- Carries a peel plate, a hold-down and a sensor bracket out in front of a lifting head, which strips seals from microplates.
- Datum: outer face of the head's side plate (X 0, right positive), its front edge (Y 0, back positive), underside of the peel plate (Z 0).
- The side plate offers its flat face from Y 0 backwards and from Z -14 upwards. Another plate starts at Z 1 above it.
- On the bar's top lie the peel plate, Y -109 to 0, and the hold-down with the bracket, Y -131 to -110.
- Loads while peeling: 40 N up at X -21, Y -99; 90 N to the right, centred at Y -48.
- Peel plate and hold-down clear the microplate by only 0.6 mm, so the front must hardly rise.
- Room: the head slides past a fixed column at X 18, Y 36 to 51. A lift part begins at Y 68, and the cover is at Y -140.
- Make 150 a year.

The bar is a cantilever: 131 mm stand out in front of the side plate and 65 lie against it. Stiffness matters more than strength, as the gap over the microplate is 0.6 mm. I mill it from 6061 aluminium, 12 x 14 x 196 mm, and anodise it.

The column limits the width. Two M4 cap screws hold the bar from the right, and their heads stand 4 mm proud. So 12 + 4 = 16 of the 18 mm are used.

The 14 mm height matches the side plate's lower edge. At 40 N the bar bends up by 40 x 99³ / (3 x 69000 x 2744) = 0.07 mm. The force acts 27 mm left of the bar's middle, so it also twists the bar, as far as the hold-down's screws 121 mm out. That adds 40 x 27² x 121 / (26000 x 3900) = 0.03 mm, so the hold-down rises by 0.10 of the 0.6 mm.

The tape's 90 N pull the bar away from the side plate. At the front screw, 15 mm behind the edge, that gives 90 x 63 = 5670 N mm. Beside the 4.5 hole 9.5 x 12² / 6 = 228 mm³ remain, so 25 MPa.

Two 4.01 holes, 55 apart, slide over dowels in the side plate and set the height. Five M3 threads in the top take the parts above.

The model, in build123d:

```python
"""Peel bar. Y 0 is its front end, 131 in front of the brief's datum; X 0 and Z 0 are the brief's."""

from math import radians, tan
from build123d import *

X = Vector(1, 0, 0)
Z = Vector(0, 0, 1)
DOWN = (Align.CENTER, Align.CENTER, Align.MAX)
CUT = Mode.SUBTRACT
SHEET = 2
PLATE = 10
CARRIAGE_15 = (32, 58.8, 16, 25, 4)
COLUMN_Y = 358
HEAD_Y = COLUMN_Y - CARRIAGE_15[2]
SIDE_X = 126
CHEEK_X = 29
HEAD_FRONT, GUSSET_FRONT = HEAD_Y - PLATE, HEAD_Y - 2 * PLATE
GUSSET_FOOT, GUSSET_TIP = 223, 253
DOWEL_TIGHT = 3.98
DOWEL_SLIP = 4.01
PEEL_Z = 186
PEEL_T = 3
BAR_X, BAR_W, BAR_H, BAR_FRONT, BAR_BACK = SIDE_X + PLATE, 12, 14, 191, 387
SENSOR_Y = 201
CAP, BUTTON, FLAT, GRUB, TAPPING = "ISO4762", "ISO7380", "ISO10642", "ISO4026", "TAPPING"
PITCH = {3: 0.5, 4: 0.7, 5: 0.8, 6: 1, 8: 1.25}
CLEARANCE = {2.2: 2.9, 2.9: 3.2, 3: 3.4, 4: 4.5, 5: 5.5, 6: 6.6}
CAP_HEAD = {3: 5.5, 4: 7, 5: 8.5, 6: 10}


def at(point, up=Z, across=None):
    return Location(Plane(origin=point, x_dir=across, z_dir=up))


def row(up, *points):
    return [at(point, up) for point in points]


def within(origin, places):
    return [origin.inverse() * place for place in places]


def block(xs, ys, zs, mode=Mode.ADD, origin=Pos()):
    with Locations(Vector(xs[0], ys[0], zs[0]) - origin.position):
        Box(xs[1] - xs[0], ys[1] - ys[0], zs[1] - zs[0], align=Align.MIN, mode=mode)


def bore(places, d, depth):
    with Locations(*places):
        Cylinder(d / 2, depth, align=DOWN, mode=CUT)


def drill(places, d, depth):
    bore(places, d, depth)
    with Locations(*[place * Pos(0, 0, -depth) for place in places]):
        Cone(0, d / 2, d / 2 / tan(radians(59)), align=DOWN, mode=CUT)


def tap(places, m, depth):
    """A blind thread, with the tap drill's hole and point below it."""
    bore(places, m, depth)
    drill(places, m - PITCH[m], depth + 3 * PITCH[m])


class Screws:
    """Like screws. Places are where the heads bear, grip is what they pass before their thread, sunk the depth of the counterbore."""
    every = {}

    def __init__(self, name, kind, m, length, grip, places, sunk=0):
        self.name, self.kind, self.m, self.length, self.grip, self.places, self.sunk = name, kind, m, length, grip, places, sunk
        self.bought = f"{kind} {'' if kind == TAPPING else 'M'}{m}x{length}"
        self.names = [f"{name}-{k + 1}" for k in range(len(places))]
        self.every[name] = self

    def seats(self, more=0):
        return [place * Pos(0, 0, -self.grip - more) for place in self.places]

    def clear(self, origin):
        places = within(origin, self.places)
        bore(places, CLEARANCE[self.m], self.grip)
        if self.kind == FLAT:
            top = 1.12 * self.m + self.sunk
            with Locations(*[place * Pos(0, 0, self.sunk) for place in places]):
                Cone(0, top, top, align=DOWN, mode=CUT)
        elif self.sunk:
            bore([place * Pos(0, 0, self.sunk) for place in places], CAP_HEAD[self.m] + 1, self.sunk)

    def thread(self, origin, through=None):
        places, depth = within(origin, self.seats()), self.length - self.grip + 1.5
        if self.kind == TAPPING:
            bore(places, 0.8 * self.m, depth)
        elif through:
            bore(places, self.m, through)
        else:
            tap(places, self.m, depth)

    def copies(self):
        screw = make_screw(self.kind, self.m, self.length)
        return [place * screw for place in self.places]


BAR_AT = Pos(BAR_X, BAR_FRONT, PEEL_Z)
DOWELS = (row(-X, *[(BAR_X, HEAD_Y - PLATE / 2, z) for z in (248, 331)], *[(BAR_X, y, PEEL_Z - BAR_H / 2) for y in (GUSSET_FRONT + 5, BAR_BACK - 5)])
          + row(X, *[(SIDE_X, HEAD_FRONT - PLATE / 2, z) for z in (233, 317)])
          + row(-X, *[(CHEEK_X, HEAD_FRONT - PLATE / 2, z) for z in (GUSSET_FOOT + 4.5, GUSSET_TIP - 4.5)]))
BAR_SCREWS = Screws("Bar screw", CAP, 4, 20, BAR_W, row(X, *[(BAR_X + BAR_W, y, PEEL_Z - BAR_H / 2) for y in (GUSSET_FRONT + 15, BAR_BACK - 15)]))
PEEL_SCREWS = Screws("Peel screw", FLAT, 3, 8, PEEL_T - 0.1, row(Z, *[(BAR_X + BAR_W / 2, y, PEEL_Z + PEEL_T - 0.1) for y in (230, 272, 314)]), 0.1)
BRACKET_SCREWS = Screws("Bracket screw", CAP, 3, 12, SHEET + PEEL_T, row(Z, *[(BAR_X + BAR_W / 2, SENSOR_Y + y, PEEL_Z + PEEL_T + SHEET) for y in (-5, 5)]))


def dowel_holes(origin):
    places = within(origin, DOWELS)
    bore([place * Pos(0, 0, PLATE) for place in places], DOWEL_TIGHT, PLATE)
    drill(places, DOWEL_SLIP, BAR_W)


def socket(across_flats, top, depth):
    with BuildPart() as p:
        with BuildSketch(Plane.XY.offset(top)):
            RegularPolygon(across_flats / 2, 6, major_radius=False)
        extrude(amount=-depth)
    return p.part


def make_screw(kind, m, length):
    head = {CAP: [(CAP_HEAD.get(m, 0) / 2, 0), (CAP_HEAD.get(m, 0) / 2, m)], GRUB: [], FLAT: [(1.12 * m, 0)],
            BUTTON: [(0.95 * m, 0), (0.87 * m, 0.22 * m), (0.4 * m, 0.55 * m)], TAPPING: [(0.95 * m, 0), (0.95 * m, 0.48 * m), (0.6 * m, 0.83 * m)]}[kind]
    top = head[-1][1] if head else 0
    with BuildPart() as p:
        with BuildSketch(Plane.XZ):
            Polygon((0, -length), (0.38 * m, -length), (m / 2, 0.12 * m - length), (m / 2, -0.62 * m * (kind == FLAT)), *head, (0, top), align=None)
        revolve(axis=Axis.Z)
        add(socket(m * (0.78 if kind == CAP else 0.55), top, 0.4 * m), mode=CUT)
    return p.part


with BuildPart() as p:
    block((0, BAR_W), (0, BAR_BACK - BAR_FRONT), (-BAR_H, 0))
    dowel_holes(BAR_AT)
    BAR_SCREWS.clear(BAR_AT)
    PEEL_SCREWS.thread(BAR_AT)
    BRACKET_SCREWS.thread(BAR_AT)

result = p.part
```
